This is the piece that a finger presses to start a motor from the door of its starter. It slides in a fixed round cup and works a contact through a stem. Distances are in front of the door's face, with the button at rest.

- Cup: 26.7 mm bore at its rim, 13 mm in front, narrowing to 26.4 mm at its floor, 3.6 mm in front. The floor has a 14.5 mm well in the middle.
- Travel: 4.5 mm, ending on the cup's floor.
- Face: 13.5 mm in front.
- Stem: 6 mm, with its shoulder at 4 mm and a knurled tip beyond it, 5 mm across and 6.5 mm long. The stem's head is the outer stop, so the joint carries the spring's force at rest.
- Spring: round the stem, 8 mm outside and 6.6 mm inside, pushing forward at 4 mm with 5.4 N at rest and 9.5 N pressed.
- Air from -20 to +40 °C.
- Quantity: 2,000 a year.

Polyamide suits a cap that is pressed onto a knurled tip, since it gives a little as the knurl bites. One moulding forms the face, the skirt and the hub.

The cap is 26 mm across, which leaves at least 0.2 mm a side in the cup. Its skirt ends at 8.1 mm, so it lands on the floor after 4.5 mm.

The hub reaches back to the stem's shoulder at 4 mm and is about 9.1 mm across there, so the whole 8 mm spring bears on it. It passes into the 14.5 mm well when pressed. Its bore is 4.9 mm for the 5 mm tip, and 7.5 mm deep, so the tip ends 1 mm short of the bottom and the shoulder seats first.

With so little side clearance, a gate mark on the outside would rub. The last 1.2 mm of the skirt is therefore stepped in by 0.5 mm, and the mould is parted and gated at that step. The face is 2 mm thick.

The part in build123d (millimetres):

```python
"""Start cap."""

from contextlib import contextmanager
from build123d import *

CUT, CENTRE, DRAFT = Mode.SUBTRACT, [(0, 0)], 1
CAP = 26
START_TOP = 13.5
TRAVEL = 4.5
BEZEL_FLOOR = 3.6
CAP_SEAT = 4
STEM_TIP = (5, 6.5)
GATE_STEP = (0.5, 1.2)
WALL = 2


@contextmanager
def extruded(z0, z1, mode=Mode.ADD, draft=DRAFT, plane=Plane.XY):
    """Extrudes the sketch drawn inside it from z0 to z1, narrowing by the draft."""
    with BuildSketch(mode=Mode.PRIVATE) as sketch:
        yield
    way = (0, 0, abs(z1 - z0))
    prisms = [Solid.extrude_taper(f, way, draft) if draft else Solid.extrude(f, way) for f in sketch.faces()]
    add([plane.offset(z0) * (p if z1 > z0 else p.mirror(Plane.XY)) for p in prisms], mode=mode)


def boss(d, z0, z1, at=CENTRE, mode=Mode.ADD, draft=DRAFT, plane=Plane.XY):
    with extruded(z0, z1, mode, draft, plane), Locations(*at):
        Circle(d / 2)


def hole(d, z0, z1, at=CENTRE, plane=Plane.XY):
    boss(d, z0, z1, at, CUT, 0, plane)


def edges_at(z):
    return edges().filter_by_position(Axis.Z, z - 0.01, z + 0.01)


def top_edges():
    return faces().sort_by(Axis.Z)[-1].outer_wire().edges()


top = START_TOP
edge = 0.6

skirt = BEZEL_FLOOR + TRAVEL
with BuildPart() as p:
    boss(CAP, skirt + GATE_STEP[1], top)
    fillet(top_edges(), edge)
    boss(CAP - 2 * GATE_STEP[0], skirt + GATE_STEP[1], skirt)  # keeps the gate's vestige clear of the bezel
    boss(CAP - 3, skirt, top - WALL, mode=CUT)
    boss(9.4, top - WALL, CAP_SEAT)
    fillet(edges_at(top - WALL), 0.5)
    hole(STEM_TIP[0] - 0.1, CAP_SEAT, CAP_SEAT + STEM_TIP[1])
    boss(STEM_TIP[0] - 0.1, CAP_SEAT + STEM_TIP[1], top - WALL, mode=CUT)

result = p.part
```
